Please design the guide rail for a small two-stage scissor lift. Two stand on edge on the base plate, and two hang upside down under the tray, so one piece has to serve both. Each kit takes four, 80,000 a year.

Take the fixed pivot as datum: a 2 mm steel rod, 10.5 from the plate and 5 from the base's rear edge, which you mustn't overhang. A second 2 mm rod slides level with it, from 75.3 ahead of the pivot (folded) to 32.6 (raised). The rail must stop it at 32.6, with up to 20 N. When folded, a third rod lies 8 further from the plate than the pivot, and its 5 mm collar should come to rest on your free edge.

The raised tray overhangs the sliding rod, so it pulls up at its pivot and presses down at the slide. Play there shows as tilt. The plates are 2.5 wood; no glue or screws.

Two rods, one turning and one sliding, ask for a hole and a slot in a flat strip. It is laser-cut 2.5 plywood, 96 long. Its height follows from the folded stop: 10.5 + 8 - 2.5 = 16.

Hole and slot are 2.2 wide, a running fit on the rod. The slot's near end centre lies 32.7 from the pivot, which stops the rod at 32.6. There, 20 N on 2 x 2.5 mm of wood is 4 MPa. The far end, at 79, leaves 3.8 spare, so it never acts as a stop.

To keep play out of the tray, the hole sits 0.1 nearer the plate and the slot 0.1 further away. The overhanging tray bears on opposite edges of the two, and both rods then lie 10.5 from the plate.

Two tabs, 15 long and 61 apart, press into the plate. Their corners have a 0.4 lead-in. The free corners are rounded to R8, which leaves about 3 of wood round the pivot hole.

CAD program (build123d, mm):

```python
"""Rail, drawn flat. The origin is the middle of the edge that carries the tabs; x runs to the rear and y away from the plate.
The pivot rod, the brief's datum, lies at x = 43, y = 10.5."""

from build123d import *

PLY = 2.5
TAB_LEAD = 0.4  # lead-in on the corners of tabs
ROD_D = 2
PIVOT_D = 2.2  # running fit of holes and slots on a rod
PIVOT_PLAY = PIVOT_D - ROD_D
RAIL_L, RAIL_H, RAIL_R = 96, 16, 8
RAIL_TAB, RAIL_TAB_PITCH = 15, 61
PIVOT_INSET, PIVOT_UP = 5, 10.5  # the rod, from the rail's rear end and from the edge that carries the tabs
SLOT_NEAR, SLOT_FAR = 32.7, 79  # end centres of the slot, from the pivot


def tab(length):
    """A tab one sheet deep that hangs below the x axis, with a lead-in on both corners."""
    with BuildSketch() as outline:
        Rectangle(length, PLY, align=(Align.CENTER, Align.MAX))
        chamfer(outline.vertices().group_by(Axis.Y)[0], TAB_LEAD)
    return outline.sketch


def panel(length, height, radius):
    """A panel that stands on the x axis, with its upper corners rounded."""
    with BuildSketch() as outline:
        Rectangle(length, height, align=(Align.CENTER, Align.MIN))
        fillet(outline.vertices().group_by(Axis.Y)[-1], radius)
    return outline.sketch


pivot = RAIL_L / 2 - PIVOT_INSET
with BuildPart() as rail:
    with BuildSketch():
        add(panel(RAIL_L, RAIL_H, RAIL_R))
        with GridLocations(RAIL_TAB_PITCH, 0, 2, 1):
            add(tab(RAIL_TAB))
        # The raised tray overhangs: it pulls on the pivots and presses on the slots. Hole and slot are staggered by
        # their play, so that the two edges which then bear hold the rods level
        with Locations((pivot, PIVOT_UP - PIVOT_PLAY / 2)):
            Circle(PIVOT_D / 2, mode=Mode.SUBTRACT)
        with Locations((pivot - (SLOT_NEAR + SLOT_FAR) / 2, PIVOT_UP + PIVOT_PLAY / 2)):
            SlotCenterToCenter(SLOT_FAR - SLOT_NEAR, PIVOT_D, mode=Mode.SUBTRACT)
    extrude(amount=PLY / 2, both=True)

result = rail.part
```
